Screwed on a gripper's steel magnet housing, across its north and south walls, this plate carries the lower bearings of four gears whose upper bearings sit in aluminium. From its underside, 6805 bearings (37 mm outside, 7 high) start at z = 1.0 at x = 0, 80, 160 and 240, each loaded sideways with up to 940 N; 24 mm bosses rise out of 71 mm bores in the steel to meet the gears at z = 1.0, and gear teeth sweep above z = 8.5. The steel below has M5 threads at x = 40, 120, 200, y = ±12, and 6 mm dowels at x = 40 and 200, y = −22.5, while the surrounding room is 43 mm in radius round each axis and 56 mm wide between, with R9.5 blends. It reaches 150 °C; 150 a year.

Steel here would bridge the two poles. Aluminium 6061-T6 doesn't, and it grows with the upper bearings' housing, so the gears stay upright when hot. The plate is milled and anodised.

It is 7.7 mm thick, which leaves 0.8 mm under the teeth. Bearing seats are 37.02 mm across and 6.7 deep, so the outer rings slide in; a 1 mm lip with a 35 mm hole holds them up and lets the bosses through. At 940 N the seat sees about 4 MPa.

Over the 160 mm between dowels, aluminium outgrows steel by 0.24 mm at 150 °C. The first dowel therefore has a round hole and the second a slot 8 mm long. The M5 screws stand in 5.5 mm holes and have flat seats, 11 x 3.2 mm, on which the plate can creep.

The outline follows the room 0.5 mm inside its wall.

The model, in CadQuery:

```python
"""Bearing plate. Screwed on the magnet housing; it carries the lower bearings and covers the bores."""

import math
import cadquery as cq

STATION_PITCH = 80
STATIONS = [k * STATION_PITCH for k in range(4)]
WEBS = [x + STATION_PITCH / 2 for x in STATIONS[:-1]]
MIDDLE = STATIONS[-1] / 2
CLEAR = {5: 5.5, 6: 6.6, 8: 9, 10: 11}
LEAD = 0.5  # lead-in chamfers
BREAK = 0.3  # broken edges
SLIP = 0.02
SHOE_H = 10
BLOCK_H = 52.5
BLOCK_Z = SHOE_H
DOWEL_D = 6
DOWEL_Y = -22.5
DOWELS = [(WEBS[0], DOWEL_Y), (WEBS[-1], DOWEL_Y)]
DOWEL_SLOT_L = 8  # the second dowel stands in a slot, as aluminium grows more than steel
DRIVE_Z = BLOCK_Z + BLOCK_H
MODULE = 2
TEETH = 40
PITCH_R = MODULE * TEETH / 2
TIP_D = 2 * (PITCH_R + MODULE)
BEARING_D = 37
BEARING_SHOULDER_D = 35
SEAT_D = BEARING_D + SLIP
PINION_Z = DRIVE_Z + 1
ROOM_D, ROOM_NECK_W, ROOM_BLEND = TIP_D + 2, 56, 9.5
PLATE_T, PLATE_PLAY = 7.7, 0.5
PLATE_SCREW_Y = 12
PLATE_CBORE_D = 11
PLATE_CBORE_H = 3.2
PLATE_SCREWS = [(x, side * PLATE_SCREW_Y) for x in WEBS for side in (-1, 1)]


def break_mouths(part, d, size):
    """Chamfers the round mouths of diameter d in the top face."""
    return part.faces(">Z").edges("%CIRCLE").filter(lambda e: abs(e.radius() - d / 2) < 1e-3).chamfer(size)


seat = DRIVE_Z + PLATE_T - PINION_Z
neck_w = ROOM_NECK_W - 2 * PLATE_PLAY
top = cq.Workplane("XY", origin=(0, 0, PLATE_T))

# The gear room's outline, with play
plate = (
    cq.Workplane("XY")
    .moveTo(MIDDLE, 0)
    .rect(STATIONS[-1], neck_w)
    .extrude(PLATE_T)
    .pushPoints([(x, 0) for x in STATIONS])
    .cylinder(PLATE_T, ROOM_D / 2 - PLATE_PLAY, centered=(True, True, False))
)
plate = (
    plate.edges("|Z")
    .filter(lambda e: abs(abs(e.Center().y) - neck_w / 2) < 1e-3)
    .fillet(ROOM_BLEND + PLATE_PLAY)
)
plate = plate.faces(">Z").edges().chamfer(LEAD)

# Bearing seats
plate = (
    plate.copyWorkplane(top)
    .pushPoints([(x, 0) for x in STATIONS])
    .cboreHole(BEARING_SHOULDER_D, SEAT_D, seat)
)
plate = break_mouths(plate, SEAT_D, LEAD)

# Dowel hole and slot, with lead-ins from below
plate = plate.copyWorkplane(top).pushPoints(DOWELS[:1]).hole(DOWEL_D + SLIP)
plate = (
    plate.copyWorkplane(top)
    .pushPoints(DOWELS[1:])
    .slot2D(DOWEL_SLOT_L, DOWEL_D + SLIP)
    .cutBlind(-PLATE_T)
)
plate = (
    plate.faces("<Z")
    .edges()
    .filter(lambda e: min(math.dist((e.Center().x, e.Center().y), p) for p in DOWELS) < DOWEL_SLOT_L / 2)
    .chamfer(LEAD)
)

# Screw holes
plate = (
    plate.copyWorkplane(top)
    .pushPoints(PLATE_SCREWS)
    .cboreHole(CLEAR[5], PLATE_CBORE_D, PLATE_CBORE_H)
)
plate = break_mouths(plate, PLATE_CBORE_D, BREAK)

result = plate
```
